A centrifuge's lid must stay shut if the rotor bursts, so its hinge and lock both hold to this plate on top of the guard bowl. In mm from the rotor's axis: x rearward, y left, z up from the plate's underside.
- Steel bowl, welded on below: 173.4 inside, 176.4 outside. A 171 throat hangs through.
- Housing around it: 187 square inside, corners R19.5; its flange rests on z 3.
- Lid striker, 6.5 across, stands at (-81, 69) and reaches down to z -13.5 when the lid is shut, swinging about an axis at x 91.5, z 21. It must leave again without catching.
- Lock frame below: M3 screws from above, heads flush, (-80, 82), (-84, 53).
- Screws from above: hinge M4 (85, ±56); deck M3 (-73, 84), (-73, 54). Reed switch: M8 (-60, 80).
- Loads: 216 N upward at the striker; at the hinge screws 141 N down on the left, 125 N up on the right.
- 4,000 a year.

All the connections lie in one plane, so the part is a flat plate, laser-cut from mild steel that welds readily to the bowl. Drilling, countersinking and tapping follow.

The lock's pull acts 18 mm outside the bowl's wall. If only a 30 mm strip bears it, 3 mm steel sees 216 x 18 / (30 x 3² / 6) = 86 MPa, against a yield of 235. Sheet of half that thickness would see four times as much and bend. Three millimetres also gives the deck's and the hinge's screws their threads, without loose nuts.

The plate is 184 mm square. Its opening matches the bowl's inside, and 3.8 mm remains outside the bowl at the narrowest places for the weld.

The striker arrives on an arc, so its hole is a slot, 9.4 mm along the swing and 7 mm across. From below, a 90° flare 10 mm wide leads the striker's head back into the slot when the lid opens.

The model, in CadQuery:

```python
"""Guard plate."""

import cadquery as cq


def mirrored(*points):
    return [(x, side * y) for x, y in points for side in (1, -1)]


TOWER = 192
TOWER_R = 22
GUARD_W, GUARD_T = 184, 3
BOWL_R = 88.2
BOWL_T = 1.5
HINGE_SCREWS = mirrored((85, 56))
STRIKER_X = -81
STRIKER_Y = 69
STRIKER_D = 6.5
COLLAR_X = STRIKER_X - 1
COLLAR_BORE = 9.4
FLARE_D = 10
LOCK_SCREWS = [(-73, STRIKER_Y + side * 15) for side in (1, -1)]
FRAME_SCREWS = [(-80, 82), (-84, 53)]
REED = (-60, 80)
REED_D = 8
GUARD_TAPS = {4: HINGE_SCREWS, 3: LOCK_SCREWS, REED_D: [REED]}


def guard_blank():
    return (
        cq.Workplane("XY")
        .box(GUARD_W, GUARD_W, GUARD_T, centered=(True, True, False))
        .edges("|Z")
        .fillet(TOWER_R - (TOWER - GUARD_W) / 2)
        .faces(">Z")
        .workplane(origin=(0, 0, GUARD_T))
        .hole(2 * (BOWL_R - BOWL_T))
        .faces(">Z")
        .workplane(origin=(0, 0, GUARD_T))
        .pushPoints([(COLLAR_X, STRIKER_Y)])  # guides the striker past the latch
        .slot2D(COLLAR_BORE, STRIKER_D + 0.5)
        .cutThruAll()
    )


part = (
    guard_blank()
    .faces("<Z")
    .workplane(origin=(COLLAR_X, STRIKER_Y, 0))
    .cskHole(STRIKER_D, FLARE_D, 90)  # leads the striker's head back into the slot
    .faces(">Z")
    .workplane(origin=(0, 0, GUARD_T))
    .pushPoints(FRAME_SCREWS)
    .cskHole(3.4, 6.8, 90)
)
for d, places in GUARD_TAPS.items():
    part = part.faces(">Z").workplane(origin=(0, 0, GUARD_T)).pushPoints(places).hole(d)

result = part
```
